Shaft for a small servo motor turning at 5000 rpm. Distances in mm, rearwards from the mounting face.

1. Coupling: 8 h6 from -25 to -5, with a 3 × 3 × 16 DIN 6885 key.
2. Optional seal on a 9 mm land, between -4.5 and -1.2.
3. Front bearing 9 × 20 × 6 from -0.2 to 5.8; its inner ring is 12.4 outside.
4. Rotor core, bore 10, from 8.75 to 28.75, with a 1.5 mm ring pressed on at each end.
5. Rear bearing 6 × 17 × 6 from 34.5 to 40.5; inner ring 9 outside.
6. Encoder hub: bore 5, from 40.7 to 44.4, pulled forwards by an M2.5 screw that reaches to 39.8. It clamps the rear inner ring through a shim.
7. Loads: 76 N sideways at -15, 39 N axially either way, 0.36 N m.
8. 20,000 a year.

Parts arrive from both ends, so diameters fall both ways from one 12 mm collar. The front bearing stops on one side of it, the rotor's first ring on the other. The collar stays below the inner ring's 12.4 mm, clear of the bearing's seal.

C45 is turned from both ends, and the seats are ground. Bending peaks at the front bearing's centre: 76 × 17.8 mm over 72 mm³ is 19 MPa, low for this steel.

The bearing seats are 9.006 and 6.006 mm for a light press; the core's seat is 10.025. An 8.4 mm neck gives the rear bearing its shoulder. The rear seat ends at 40.2, 0.3 short of the bearing's face, so the hub's screw clamps the ring and not the shaft. The 4.98 mm stub stops at 44 for the same reason, 0.4 short of the hub's floor.

The keyway is 1.8 deep and open at the tip. It ends at -7.5, before the step to the seal's land.

CAD program (build123d, mm):

```python
"""Shaft."""

import math
from build123d import *

PITCH = {1.6: 0.35, 2: 0.4, 2.5: 0.45, 3: 0.5}
LEAD_IN, BREAK = 0.3, 0.2  # chamfers on fits, and on other edges
FRONT_L = 7.5
FRONT_SHOULDER_AT = -1.2
SHELL_L = 23
REGISTER_L = 1.5
REAR_AT = FRONT_L + SHELL_L
REAR_SHOULDER = 10
STACK_AT = FRONT_L + REGISTER_L
SHEETS, SHEET_T = 39, 0.5
STACK_L = SHEETS * SHEET_T  # the stator's stack of sheets; the rotor core is centred on its length
SHAFT_D, SHAFT_OUT, TIP_CHAMFER = 8, 25, 0.8  # h6
LAND_AT = -5
KEY_W = 3
KEYWAY_W = KEY_W - 0.02  # P9
KEYWAY_DEPTH = 1.8
KEYWAY_L = 17.5
CENTRE_D = 1.6
COLLAR_D, CORE_SEAT_D, NECK_D = 12, 10, 8.4
CORE_PRESS, BEARING_PRESS = 0.025, 0.006  # the seats' upper limits, above the nominal bores; the bearings' seats come close to k5
STUB_D, STUB_PLAY, STUB_END_AT = 5, 0.02, 44
HUB_SCREW = 2.5
HUB_THREAD_L = 5.5
HUB_DRILL_L = 7
CORE_L = 20
CORE_AT = STACK_AT - (CORE_L - STACK_L) / 2
BALANCE_T = 1.5
FRONT_BEARING = (9, 20, 6, 12.4)  # 699: bore, outside, width, outside of the inner ring
REAR_BEARING = (6, 17, 6, 9)  # 606
WAVE_H = 1
FRONT_BEARING_AT = FRONT_SHOULDER_AT + WAVE_H
REAR_BEARING_AT = REAR_AT + REAR_SHOULDER - REAR_BEARING[2]


def tan(angle):
    return math.tan(math.radians(angle))


def outline(corners, plane=Plane.XY):
    """A closed outline through corners (u, v) or (u, v, radius)."""
    with BuildSketch(plane) as sketch:
        Polygon(*[c[:2] for c in corners], align=None)
        for u, v, radius in (c for c in corners if len(c) > 2):
            fillet(sketch.vertices().sort_by_distance((u, v, 0))[0], radius)
    return sketch.sketch


def half_section(corners):
    """The section of a round piece, from corners (radius, z)."""
    return outline(corners, Plane.XZ)


def shaft_steps():
    """Diameter, start, end and lead-in of each step, from the tip to the stub."""
    collar, stub = FRONT_BEARING_AT + FRONT_BEARING[2], REAR_AT + REAR_SHOULDER - LEAD_IN
    seat, neck = CORE_AT - BALANCE_T, CORE_AT + CORE_L + BALANCE_T + LEAD_IN
    front = [(SHAFT_D, -SHAFT_OUT, LAND_AT, TIP_CHAMFER), (FRONT_BEARING[0] + BEARING_PRESS, LAND_AT, collar, LEAD_IN), (COLLAR_D, collar, seat, BREAK)]
    rear = [(CORE_SEAT_D + CORE_PRESS, seat, neck, LEAD_IN), (NECK_D, neck, REAR_BEARING_AT, BREAK),
            (REAR_BEARING[0] + BEARING_PRESS, REAR_BEARING_AT, stub, LEAD_IN), (STUB_D - STUB_PLAY, stub, STUB_END_AT, LEAD_IN)]
    return front, rear


front, rear = shaft_steps()
corners = [(0, CENTRE_D / 2 / tan(30) - SHAFT_OUT), (CENTRE_D / 2, -SHAFT_OUT)]
for d, start, end, lead in front:
    corners += [(d / 2 - lead, start), (d / 2, start + lead), (d / 2, end)]
for d, start, end, lead in rear:
    corners += [(d / 2, start), (d / 2, end - lead), (d / 2 - lead, end)]
with BuildPart() as shaft:
    revolve(half_section([*corners, (0, STUB_END_AT)]))
    with Locations((0, 0, STUB_END_AT)):
        Hole(HUB_SCREW / 2, HUB_THREAD_L)
        Hole((HUB_SCREW - PITCH[HUB_SCREW]) / 2, HUB_DRILL_L)
    with BuildSketch(Plane.YZ.offset(SHAFT_D / 2 - KEYWAY_DEPTH)):
        with Locations((0, -SHAFT_OUT)):
            SlotOverall(2 * KEYWAY_L, KEYWAY_W, rotation=90)
    extrude(amount=KEYWAY_DEPTH, mode=Mode.SUBTRACT)

result = shaft.part
```
